Design the cover that closes a drone's motor housing from below and cools the speed controller lying on it. From the motor's axis, the housing is a cup of 80 mm outside and 76 mm inside diameter, cut off flat 36.6 mm toward the hub at its lower edge. It offers M3 threads on a 35 mm radius, at 30°, 150°, 210° and 330° from the outward direction.

The controller's base is 44 x 28 mm, its long side radial and its centre 1.5 mm toward the hub. The motor above draws air through the housing. A position lamp with a 16 mm head, an 8 mm threaded stem and a nut 10 mm across flats hangs near the outer rim. On one housing in eight, an 8 mm tube also enters, 14 mm toward the hub and 26 mm to the side. Eight go on each craft, 320 a year.

Heat decides the material: the controller is glued to the sheet with thermal adhesive, so the floor is 1.5 mm aluminium, laser-cut and anodised, with its outside in the air stream. Its 79.6 mm disc stays 0.2 mm inside the rim, and its flat side, 35 mm from the axis, ends 1.6 mm short of the housing's.

Six air holes of 8.4 mm lie in two rows, 26 mm to each side. Their edges begin 21.8 mm out, clear of the controller's 14 mm. One of them sits exactly where the 8 mm tube enters, so a single pattern serves all eight housings and no special floor is needed.

The lamp's 8.2 mm hole is 29 mm outboard. There its nut clears the controller by more than 2 mm, and its head stays within the disc. Four 3.4 mm holes take the screws.

The model, in build123d:

```python
"""Pod floor. The controller's heat sink."""

import math
from build123d import *

CLEAR = {3: 3.4, 4: 4.5}
CUP_D = 80
PAD_BACK = -35
BOSS_R = 35
BOSS_ANGLES = (30, 150, 210, 330)
POD_FLOOR_T = 1.5
VENT_D, VENTS = 8.4, [(u, side * 26) for u in (-14, 0, 14) for side in (1, -1)]
LAMP_AT = 29
LAMP_HOLE = 8.2
CUT = Mode.SUBTRACT


def polar(radius, degrees):
    return radius * math.cos(math.radians(degrees)), radius * math.sin(math.radians(degrees))


with BuildPart() as floor:
    with BuildSketch():
        Circle(CUP_D / 2 - 0.2)
        with Locations((PAD_BACK, 0)):
            Rectangle(CUP_D, CUP_D, align=(Align.MAX, Align.CENTER), mode=CUT)
        with Locations(*[polar(BOSS_R, a) for a in BOSS_ANGLES]):
            Circle(CLEAR[3] / 2, mode=CUT)
        with Locations(*VENTS):
            Circle(VENT_D / 2, mode=CUT)
        with Locations((LAMP_AT, 0)):
            Circle(LAMP_HOLE / 2, mode=CUT)
    extrude(amount=POD_FLOOR_T)

result = floor.part
```
